This standing axle carries one hub-motor drive wheel of an indoor factory robot; 600 are needed a year. Measured outward from the wheel's inner face, it meets an arm with a 19.1 mm slot and jaws 16 mm apart (−57 to −21 mm), a 20 mm seal and a 20 mm bearing (−19 to −8), the stator's 22 mm bore (−3 to 2), two 15 mm rotor bearings (11 to 21), a planet carrier with a hexagon bore 13 mm across flats (34.5 to 40.5) and a 12 mm bearing (42 to 50), and all inner rings stand still. The 150 mm tyre pushes up with 450 N at 27 mm, the carrier turns on it with 49.5 N m and the stator with 9.5 N m the other way, a 7 mm cable enters at the arm's end and its five thin leads must come out between −8 and −3 mm, and a wall stands at −66 mm.

Everything threads on from one end or the other, so the axle is a row of steps turned from heat-treated 42CrMo4. The thickest, a 23.5 mm collar, separates the inboard bearing from the stator. The arm's end is 19 mm, so the 20 mm seal and bearing pass over it without touching.

Standing inner rings may slide on, so their seats are 0.02 mm under size. The stator's seat is 22.04 mm and knurled, because it carries torque. The carrier's 49.5 N m goes into a milled hexagon, and the net 40 N m leaves through two flats 16 mm apart.

A 9 mm bore takes the cable and stops at −3 mm; four 4 mm cross holes in the collar let the leads out. At the arm's edge the tyre's upward force bends the axle with 450 × 48 = 21.6 N m. The 40 N m also load the tyre along the floor, with up to 40 / 0.075 = 533 N, which bends the axle crosswise with 25.6 N m; together that is 33.5 N m. Even a 16 mm round with that bore has a section modulus of 362 mm³, so this bending stress stays under 93 MPa; the 40 N m add 55 MPa of shear, which heat-treated 42CrMo4 takes easily.

The model, in OpenSCAD:

```openscad
// Axle. The straight knurl on the stator's 22.04 mm seat is drawn smooth.

$fn = 96;

WHEEL_Y = 226;
RIM_W = 50;
CARRIER_FROM = 34.5;
CARRIER_T = 6;
HEX_AF = 13;
HEX_PRESS = 0.05;
AXLE_D = 20;
SHANK_D = 19;  // bearing and seal pass over the shank without touching
AXLE_FLATS = 16;
AXLE_BORE = 9;
LEAD_HOLE = 4;
LEAD_Z = -5.5;
SLIP = -0.02;
HUB_FLOAT = 0.2;    // end float of the wheel on its axle
CARRIER_GAP = 1.5;  // room for the carrier's plate to run 8% thick
RIM_WEB = CARRIER_FROM + CARRIER_T + CARRIER_GAP;
// [diameter, from z, to z]
AXLE = [
    [SHANK_D, -60, -20.5],
    [AXLE_D + SLIP, -20.5, -8],
    [23.5, -8, -3],
    [22.04, -3, 2],
    [17.5, 2, 11],
    [15 + SLIP, 11, RIM_WEB - HUB_FLOAT],
    [12 + SLIP, RIM_WEB - HUB_FLOAT, RIM_W - 0.5]
];
BORE_TO = -3;
ARM_Y = 187;
ARM_W = 36;
EDGE = 0.4;  // lead-in on turned edges
SIDES = [1, -1];

FLATS_MIDDLE = ARM_Y - WHEEL_Y;
FLATS_L = ARM_W + 0.2;
AXLE_FROM = AXLE[0][1];
HEX_TO = AXLE[len(AXLE) - 1][2];
eps = 0.01;

// [radius, z] along a row of steps, with a chamfer on each edge that stands out.
function stepped(steps) = [
    for (k = [0 : len(steps) - 1], way = [1, -1])
        let (
            d = steps[k][0],
            z0 = steps[k][1],
            z1 = steps[k][2],
            z = way > 0 ? z0 : z1,
            other = k - way,
            drop = other >= 0 && other < len(steps) ? (d - steps[other][0]) / 2 : d / 2,
            c = drop > 0.45 ? min(EDGE, (z1 - z0) / 4, drop / 2) : 0
        )
        each c == 0 ? [[d / 2, z]]
            : way > 0 ? [[d / 2 - c, z], [d / 2, z + c]]
            : [[d / 2, z - c], [d / 2 - c, z]]
];

module turned(steps) {
    rotate_extrude()
        polygon(concat(
            [[0, steps[0][1]]],
            stepped(steps),
            [[0, steps[len(steps) - 1][2]]]
        ));
}

module bore() {
    translate([0, 0, AXLE_FROM - eps]) {
        cylinder(d = AXLE_BORE, h = BORE_TO - AXLE_FROM + eps);
        cylinder(d1 = AXLE_BORE + 2 * (EDGE + eps), d2 = AXLE_BORE, h = EDGE + eps);
    }
}

difference() {
    turned(AXLE);
    bore();

    for (s = SIDES)
        translate([0, s * (AXLE_FLATS / 2 + 2), FLATS_MIDDLE])
            cube([AXLE_D, 4, FLATS_L], center = true);

    // the planet carrier's seat
    translate([0, 0, CARRIER_FROM])
        linear_extrude(HEX_TO - CARRIER_FROM + eps)
            difference() {
                circle(d = AXLE_D);
                circle(r = (HEX_AF + HEX_PRESS) / 2 / cos(30), $fn = 6);
            }

    // the leads come out here
    for (turn = [0, 90])
        translate([0, 0, LEAD_Z])
            rotate([90, 0, turn])
                cylinder(d = LEAD_HOLE, h = 2 * AXLE_D, center = true);
}
```
